- Fills the gap between a keyboard's top key and its right end, and holds the mains switch. 1,000 a year.
- Datum: x from the instrument's middle, y from its front edge, z from the table.
- Key edge x 384.5; end wall x 421; base top z 25, drilled to suit. Key tops z 96, to be matched.
- Front rail: inner face y 3.2, with a lip back to y 13.5 at z 85 to 86. Its end flange, 1.2 mm thick, lies on the end wall back to y 14.2, from z 15 to 83. Nothing beyond y 247.
- Frame, board and wiring enter from the key side between y 45 and 223, up to z 69.6. A bracket on the end wall fills y 45 to 79, up to z 47.
- Switch: cutout 13.2 × 27.2, catches 2.5 mm below its flange, 24 mm deep.
- Four 2.2 mm mains leads come from the rear, gripped by a tie each side of the wall.
- A rail under the lid, at z 96.2, y 180 to 228, can press down with 150 N.

Mains wiring inside and a visible face beside the keys call for a flame-retardant moulding, ABS V0.

The block is a hollow bridge, 35.6 mm wide, with its top at z 96. Its walls are 2.5 mm because the switch's catches need exactly that. Below z 70 both sides are cut away in an arch, from about y 44 to 225, which lets frame, board, ribbon and bracket pass. The arch is open at the bottom, so the mould's core forms it without slides.

What is left above the arch works as a beam. With 150 N from the lid's rail near the rear leg the moment is about 3,400 N·mm, and the section gives about 4 MPa.

A foot at each end, reaching 10 mm out and 2.5 mm thick, takes one small screw. The front foot passes low under the rail's lip. The mains leads share a 7 mm hole high in the rear wall, above the boards; it is the one feature that needs a side pin.

The model, in CadQuery:

```python
"""Right block."""

import cadquery as cq

INNER = 421
SHEET_END = INNER - 0.4
BASE_Z = 13
BASE_T = 12
FLOOR = BASE_Z + BASE_T
FINE_CLEAR = 2.6
PITCH = 13.7
KEYS_X = 44
KEY_TOP = 96
WHITE = 12 * PITCH / 7
KEYS_HALF = 29 * WHITE / 2
RIGHT_BLOCK = (KEYS_X + KEYS_HALF + 0.5, SHEET_END)
BLOCK_Y, BLOCK_WALL, BLOCK_FOOT = (14.4, 234), 2.5, 10
ARCH = [(36, FLOOR), (44, 70), (225, 70), (228, FLOOR)]
CEILING = KEY_TOP - BLOCK_WALL
BLOCK_SCREW_Y = (BLOCK_Y[0] - 3.8, BLOCK_Y[1] + 3.8)
RIGHT_SCREWS = [(sum(RIGHT_BLOCK) / 2, y) for y in BLOCK_SCREW_Y]
SWITCH_AT = (sum(RIGHT_BLOCK) / 2 + 1, 136, KEY_TOP)
SWITCH_HOLE = (13.2, 27.2)
GLAND, GLAND_D = (394, BLOCK_Y[1] - 2, 84), 7  # the mains leads' hole in the right block


def span(x, y):
    """A rectangle between two x and two y."""
    return cq.Workplane("XY", origin=(sum(x) / 2, sum(y) / 2, FLOOR)).rect(x[1] - x[0], y[1] - y[0])


def make_block(x, screws):
    """A hollow bridge with a screwed foot at each end."""
    wall, (front, rear) = BLOCK_WALL, BLOCK_Y
    foot = span((x[0] + 3, x[1] - 3), (front - BLOCK_FOOT, rear + BLOCK_FOOT)).extrude(wall, taper=1)
    hollow = span((x[0] + wall, x[1] - wall), (front + wall, rear - wall)).extrude(CEILING - FLOOR, taper=1)
    arch = cq.Workplane("YZ", origin=(x[0], 0, 0)).polyline(ARCH).close().extrude(x[1] - x[0])
    holes = cq.Workplane("XY", origin=(0, 0, FLOOR)).pushPoints(screws).circle(FINE_CLEAR / 2).extrude(wall)
    return (
        span(x, BLOCK_Y)
        .extrude(KEY_TOP - FLOOR, taper=1)
        .edges("not <Z")
        .fillet(1.5)
        .union(foot)
        .cut(hollow)
        .cut(arch)
        .cut(holes)
    )


switch = cq.Workplane("XY", origin=SWITCH_AT).box(*SWITCH_HOLE, 2 * BLOCK_WALL)
gland = cq.Workplane("XZ", origin=GLAND).circle(GLAND_D / 2).extrude(BLOCK_WALL, both=True)

result = make_block(RIGHT_BLOCK, RIGHT_SCREWS).cut(switch).cut(gland)
```
